Above the outlet of a mixer granulator, the hood needs an end wall that comes down with it over the discharge chute's neck, 288 mm wide and 1781 mm high at its top. With y from the bowl's axis to the rear and heights from the floor, it fits inside the hood's sheets at y ±787 and under the deck at 2012, with the front corner cut at 43° from 1834 up; its foot at 1310 meets an end panel with M6 threads at y ±263, 1340 up. A button plate centres on y -624, 1503 up, with eight M6 screws on 196 x 136 mm and switches that need 174 x 102 mm behind it, two M16 air unions pass at y -373, 1545 and 1590 up, and a cable bush for a 20 mm hole at y 190, 1530 up; 12 are needed a year, for washed surroundings.

The chute is already in place when the hood comes down, so a closed window could never pass over its neck. I cut a notch that is open at the foot, 290 mm wide and up to 1782 mm, which leaves 1 mm at each side and on top.

The wall is flat 3 mm sheet of 304, laser-cut and brushed to match the hood. Its upper corners have a 5 mm radius, so they sit in the bends of the sheets round them.

For the buttons there is an opening of 180 x 116 mm. It clears the switches and leaves a rim for the plate's eight screws, which go into countersunk blind rivet nuts, as 3 mm of sheet holds too little thread.

The rest are plain holes: 6.6 mm for the two screws at the foot, 16.5 mm for the air unions and 20 mm for the cable bush. An M16 thread is itself 16 mm across, so a 16 mm hole would leave nothing for the laser's tolerance; 16.5 mm leaves 0.25 mm all round.

CAD program (FreeCAD, mm):

```python
"""Nose wall."""

import math

import FreeCAD as App
import Part
from FreeCAD import Vector

CLEAR = {4: 4.5, 5: 5.5, 6: 6.6, 8: 9, 10: 11, 12: 13.5, 16: 17.5, 20: 22}  # clearance holes
RIVET_NUT = {5: 7, 6: 9, 8: 11, 10: 13}
RIVET_HEAD = 1.5
SKIN = 3
SKIN_BEND = 5
X_NOSE = -685
HALF = 790
Z_NOSE = 1310
Z_KNEE = 1835
Z_DECK = 2015
SLOPE = 43
Y_CREST = -HALF + (Z_DECK - Z_KNEE) / math.tan(math.radians(SLOPE))
NOSE_SCREW = (263, 1340)
NECK_W = 288
NECK_TOP = 1781
STATION_AT = (-624, 1503)
STATION_SCREWS = (98, 68)
STATION_OPENING = (180, 116, 5)
UNIONS_AT = [(-373, 1590), (-373, 1545)]
CABLE_HOLE = 20
SENSOR_HOLE_AT = (190, 1530)
INWARD = Vector(1, 0, 0)


def rounded(w, h, r, y, z):
    """A block through the wall with round corners, centred on y and z."""
    block = Part.makeBox(SKIN, w, h, Vector(X_NOSE, y - w / 2, z - h / 2))
    return block.makeFillet(r, [e for e in block.Edges if e.BoundBox.XLength > SKIN / 2])


def drill(places, d):
    """Holes through the wall."""
    return [Part.makeCylinder(d / 2, SKIN, Vector(X_NOSE, y, z), INWARD) for y, z in places]


def sink(places, d, angle):
    """Cones of that mouth and point angle, from the wall's outer face."""
    depth = d / 2 / math.tan(math.radians(angle / 2))
    return [Part.makeCone(d / 2, 0, depth, Vector(X_NOSE, y, z), INWARD) for y, z in places]


def rivet_nut_holes(places, d):
    return drill(places, RIVET_NUT[d]) + sink(places, RIVET_NUT[d] + 2 * RIVET_HEAD, 90)


NOSE_HOLES = [(s * NOSE_SCREW[0], NOSE_SCREW[1]) for s in (-1, 1)]
STATION_HOLES = [
    (STATION_AT[0] + i * STATION_SCREWS[0], STATION_AT[1] + k * STATION_SCREWS[1])
    for i in (-1, 0, 1) for k in (-1, 0, 1) if i or k
]


def end_wall(x, foot):
    """An end wall, which lies inside front skin, deck and rear skin."""
    y, top = HALF - SKIN, Z_DECK - SKIN
    points = [
        Vector(x, -y, foot),
        Vector(x, y, foot),
        Vector(x, y, top),
        Vector(x, Y_CREST + SKIN * math.tan(math.radians(SLOPE / 2)), top),
        Vector(x, -y, Z_KNEE - SKIN * math.tan(math.radians(45 - SLOPE / 2))),
    ]
    plate = Part.Face(Part.makePolygon(points + points[:1])).extrude(Vector(SKIN, 0, 0))
    corners = [e for e in plate.Edges if e.BoundBox.XLength > SKIN / 2 and e.CenterOfMass.z > foot + 1]
    return plate.makeFillet(SKIN_BEND, corners)


wall = end_wall(X_NOSE, Z_NOSE)
wall = wall.cut(rounded(NECK_W + 2, 2 * (NECK_TOP + 1 - Z_NOSE), 2, 0, Z_NOSE))  # drops over the chute's neck
wall = wall.cut(rounded(*STATION_OPENING, *STATION_AT))
for hole in (
    rivet_nut_holes(STATION_HOLES, 6)
    + drill(NOSE_HOLES, CLEAR[6])
    + drill(UNIONS_AT, 16.5)  # clears the M16 thread
    + drill([SENSOR_HOLE_AT], CABLE_HOLE)
):
    wall = wall.cut(hole)

result = wall
Part.show(result)
```
